- The wetted chamber of a needle valve for adhesive: glue enters at the side and leaves downward past a moving needle.
- Datum: the top face, on the needle's axis.
- Above: a 36 mm square air block. A ring 14 across centres the two blocks and stands 1.95 mm into this one. It also shuts in a 4 × 1.5 O-ring round the needle.
- Needle: 4 mm, stroke 2 mm, guided in the air block only.
- Below: a seat 14 across stands 2 mm into the bottom face; a 36 mm square tip block follows. A 14 × 1.5 O-ring in the tip block, round the seat, seals against this bottom face.
- Four M3 screws at 28 × 28 mm pass through from the tip block to the air block.
- Glue fitting: M6, 4 mm of thread, on the front face, 12.5 mm down.
- Height: 18 to 25 mm.
- Glue at 4 bar; solvent cleaning. 60 a year.

Glue and solvents touch the chamber's walls, so the block is 316 stainless, milled from solid and passivated. It keeps its neighbours' 36 mm square and is 19.5 mm high.

Both ends have a 14 mm register, 2 mm deep, so ring and seat line up on one axis. The needle is guided elsewhere, and a second guide here would fight the first; its hole is therefore 4.3 mm.

Below the upper register a 6.5 mm counterbore, 1.9 mm deep, takes the O-ring. It squeezes the 1.5 mm cord to 1.25 mm, about 17 %.

An 8 mm chamber runs up from the bottom to 7.5 mm below the top. The side port, M6 and then 5 mm, enters it at 12.5 mm. Round the needle that leaves π/4 × (8² − 4²) = 38 mm² for thick glue, with only about 0.4 ml in the chamber to flush. The four screw holes are 3.4 mm.

The part in CadQuery (millimetres):

```python
"""Fluid body. The needle is guided in the air body, and runs clear here.

z = 0 is the top of the whole valve, on the needle's axis; this block's top face lies at z = -88, and its front looks to -y.
"""

import cadquery as cq

CLEAR = {2.5: 2.9, 3: 3.4, 4: 4.5, 5: 5.5, 6: 6.6, 8: 9, 10: 11, 12: 13.5}
VALVE_SIDE = 36
VALVE_TIES = (28, 28)
VALVE_CAP = 14
AIR_BODY = 74
FLUID_BODY = 19.5
PILOT_D, PILOT_IN = 14, 2  # the seal retainer and the seat each stand in two blocks, and centre them
NEEDLE_D = 4

AIR_TOP = -VALVE_CAP
AIR_LOW = AIR_TOP - AIR_BODY
GLUE_PORT = AIR_LOW - 12.5


def valve_block(top, high):
    return (
        cq.Workplane("XY", origin=(0, 0, top))
        .rect(VALVE_SIDE, VALVE_SIDE)
        .extrude(-high)
        .edges("|Z")
        .chamfer(1.5)
    )


top = cq.Workplane("XY", origin=(0, 0, AIR_LOW))
bottom = cq.Workplane("XY", origin=(0, 0, AIR_LOW - FLUID_BODY))
front = cq.Workplane("XZ", origin=(0, -VALVE_SIDE / 2, GLUE_PORT))

body = (
    valve_block(AIR_LOW, FLUID_BODY)
    .cut(top.circle(PILOT_D / 2).extrude(-PILOT_IN))
    .cut(bottom.circle(PILOT_D / 2).extrude(PILOT_IN))
    .faces("<Z or >Z")
    .edges("%CIRCLE")
    .chamfer(0.3)
)
body = (
    body.cut(top.circle((NEEDLE_D + 0.3) / 2).extrude(-FLUID_BODY))
    .cut(top.circle(6.5 / 2).extrude(-(PILOT_IN + 1.9)))
    .cut(bottom.circle(8 / 2).extrude(FLUID_BODY - 7.5))
    .cut(front.circle(6 / 2).extrude(-(VALVE_SIDE / 2 - 9)))
    .cut(front.circle(5 / 2).extrude(-VALVE_SIDE / 2))
    .cut(top.rarray(*VALVE_TIES, 2, 2).circle(CLEAR[3] / 2).extrude(-FLUID_BODY))
)

result = body
```
